The turning fork of a warehouse robot needs its left side closed, to keep hands off belts and arms. 300 a year.

Datum: the fork's turning axis and its base plate's underside; x is forward, y left. The base plate (0 to 8 high) has its edge at y 328, the lid (253 to 261) at y 325.5; ahead of x 190 both slant in, through (292, 264). The rear cover meets yours at x -124, where a post behind has M5 threads at x -116, 18 and 239 high. The lid has M4 threads at y 312, x -60 and 150.

The arms slide out forward, their outermost face at y 259, always more than 85 high. When the fork is lowest, a hood on the chassis enters this side from below. A box for it, 192 wide inside, with its ceiling 70 above the datum and centred on x 0, closes the hole from within. Nothing may pass 405 from the axis: the lift's side plates, which the fork turns between, stand 408 from it, and 405.7 at 3 below the datum, where their inner corners are rounded. Only hands and knocks load it.

One sheet of 2 mm 5052 wraps both plates, so they give it its shape and it needs no frame. It is laser-cut and folded, the hood's box is welded in behind, and then it is powder coated. Aluminium keeps weight off the turning fork.

The side lies at y 330 and is creased 32 degrees at x 190 to follow the slant. It runs from 3 mm below the datum to 263 high. Above a height of 38 it stops at x 299, so the arms pass; below that it reaches 22 mm further along the slant. Its furthest point is 404.5 from the axis. That leaves 1.2 mm to the lift's side plates at the lower edge and 3.4 mm above their rounded corners, so jog each fork slowly past both plates and watch the gap before it runs at speed; its motor's brake keeps it from being turned by hand.

A notch, 192 wide, is cut from the lower edge to 70 above the datum for the hood, so it is 73 high. Along the top a tab folds in over the lid and takes two M4 screws. Two M5 screws hold the rear edge to the post, with 0.25 mm left to the seam.

The part in CadQuery (millimetres):

```python
"""Left cowl."""

import math

import cadquery as cq

FORK_T = 8
COWL_T = 2
COWL_LOW = -3
COWL_TOP = 263
COWL = [(299, 262), (190, 330), (-190, 330), (-280, 262), (-366, 145), (-385, 60)]  # creases of one half
COWL_SEAM = -124
RECESS_W = 96
RECESS_TOP = 70
LID_Z = COWL_TOP - COWL_T - FORK_T
CLEAR = {3: 3.4, 4: 4.5, 5: 5.5, 6: 6.6, 8: 9, 10: 11, 12: 13.5}

COWL_SIDE_HOLES = [(-116, 18), (-116, 239)]
COWL_TOP_HOLES = [(-157, 312), (-60, 312), (150, 312)]

seam, (lip, crease) = COWL_SEAM + 0.25, COWL[:2]
along = (cq.Vector(*lip) - cq.Vector(*crease)).normalized()
inward = along.cross(cq.Vector(0, 0, 1))
toe = cq.Vector(*lip) + along * 22
toe_in = toe + inward * COWL_T
side_y = crease[1]
half_bend = math.atan2(-along.y, along.x) / 2
crease_in = (crease[0] - COWL_T * math.tan(half_bend), side_y - COWL_T)
mid_z = (COWL_LOW + COWL_TOP) / 2

# the folded side sheet
part = (
    cq.Workplane("XY", origin=(0, 0, COWL_LOW))
    .polyline([
        (toe.x, toe.y),
        crease,
        (seam, side_y),
        (seam, side_y - COWL_T),
        crease_in,
        (toe_in.x, toe_in.y),
    ])
    .close()
    .extrude(COWL_TOP - COWL_LOW)
)
part = part.edges("|Z").edges(cq.selectors.NearestToPointSelector((*crease, mid_z))).fillet(4 + COWL_T)
part = part.edges("|Z").edges(cq.selectors.NearestToPointSelector((*crease_in, mid_z))).fillet(4)

# the arms' way out
way_out = (
    cq.Workplane(cq.Plane(origin=(*lip, 0), xDir=along.toTuple(), normal=inward.toTuple()))
    .workplane(offset=-10)
    .moveTo(0, 38)
    .rect(50, 300 - 38, centered=False)
    .extrude(20)
)
part = part.cut(way_out)

# the top flange, in place of the sheet's upper edge
part = part.cut(
    cq.Workplane("XY", origin=(seam, 320, COWL_TOP - 8)).box(177 - seam, 20, 300 - (COWL_TOP - 8), centered=False)
)
flange = (
    cq.Workplane("YZ", origin=(seam, 0, 0))
    .polyline([
        (side_y, COWL_TOP - 10),
        (side_y, COWL_TOP),
        (302, COWL_TOP),
        (302, COWL_TOP - COWL_T),
        (side_y - COWL_T, COWL_TOP - COWL_T),
        (side_y - COWL_T, COWL_TOP - 10),
    ])
    .close()
    .extrude(174 - seam)
)
flange = flange.edges("|X").edges(">Y and >Z").fillet(2 + COWL_T)
flange = (
    flange.edges("|X")
    .edges(cq.selectors.NearestToPointSelector(((seam + 174) / 2, side_y - COWL_T, COWL_TOP - COWL_T)))
    .fillet(2)
)
part = part.union(flange)

recess = (
    cq.Workplane("XZ", origin=(0, 340, 0))
    .center(0, (RECESS_TOP - 30) / 2)
    .rect(2 * RECESS_W, RECESS_TOP + 30)
    .extrude(20)
    .edges("|Y")
    .fillet(2)
)
part = part.cut(recess)

side_holes = (
    cq.Workplane("XZ", origin=(0, side_y + 10, 0))
    .pushPoints(COWL_SIDE_HOLES)
    .circle(CLEAR[5] / 2)
    .extrude(20)
)
top_holes = (
    cq.Workplane("XY", origin=(0, 0, LID_Z))
    .pushPoints(COWL_TOP_HOLES[1:])
    .circle(CLEAR[4] / 2)
    .extrude(300 - LID_Z)
)
part = part.cut(side_holes).cut(top_holes)

result = part
```
